Inside the handle of a crimping tool, a pair of flat spring levers is held at the rear by two pins.

- The two levers lie face to face, 6 mm thick together, with 6 mm reamed holes.
- Outside them are two handle plates, each 2.5 mm thick, with 5 mm reamed holes. The pin keeps these plates 6.3 mm apart and permanently together.
- The front pin carries up to 10 kN across its axis, from the levers into both plates, at every hard squeeze.
- A grip slides over the plates and leaves 0.43 mm above them at the tightest point.
- Play in the levers' holes costs crimping force.
- 100,000 a year, one design for both places.

This pin has two jobs, carrying the levers and clamping the plates, so I make it a shouldered rivet. The 5.95 mm middle is 6.3 mm long: it spaces the plates, leaves the levers free to bend, and has only 0.05 mm of play in their holes.

The 5 mm ends pass through the plates. At 10 kN the two sections see 10,000 / (2 × 19.6) = 255 MPa in shear. Bolt steel 23MnB4, hard from cold heading, carries that and is still soft enough to be set over after assembly; a hardened pin would crack there. The set heads are 6.2 mm across but only 0.4 mm high, so that the grip clears them.

The model, in FreeCAD:

```python
"""Lever pin."""

import FreeCAD as App
import Part
from FreeCAD import Vector

CHEEK_T = 2.5
RUNNING_T = 6
STRIP_PLAY = 0.3
PLAY = 0.1
PIN_PLAY = 0.05
GAP = RUNNING_T + STRIP_PLAY
STACK = GAP + 2 * CHEEK_T
LEVER_BORE, LEVER_STUD, LEVER_HEAD = 6, 5, (6.2, 0.4)


def rivet(shoulder, stud, head_d, head_h):
    """A shouldered pin with both ends set."""
    face = STACK / 2
    head = Part.makeCylinder(head_d / 2, head_h, Vector(0, 0, face))
    rim = [e for e in head.Edges if e.BoundBox.ZMin > face + head_h / 2]
    head = head.makeFillet(head_h - PLAY, rim)
    pin = Part.makeCylinder(stud / 2, STACK, Vector(0, 0, -face))
    collar = Part.makeCylinder(shoulder / 2, GAP, Vector(0, 0, -GAP / 2))
    other_head = head.mirror(Vector(0, 0, 0), Vector(0, 0, 1))
    return pin.fuse(collar).fuse(head).fuse(other_head).removeSplitter()


result = rivet(LEVER_BORE - PIN_PLAY, LEVER_STUD, *LEVER_HEAD)
Part.show(result)
```
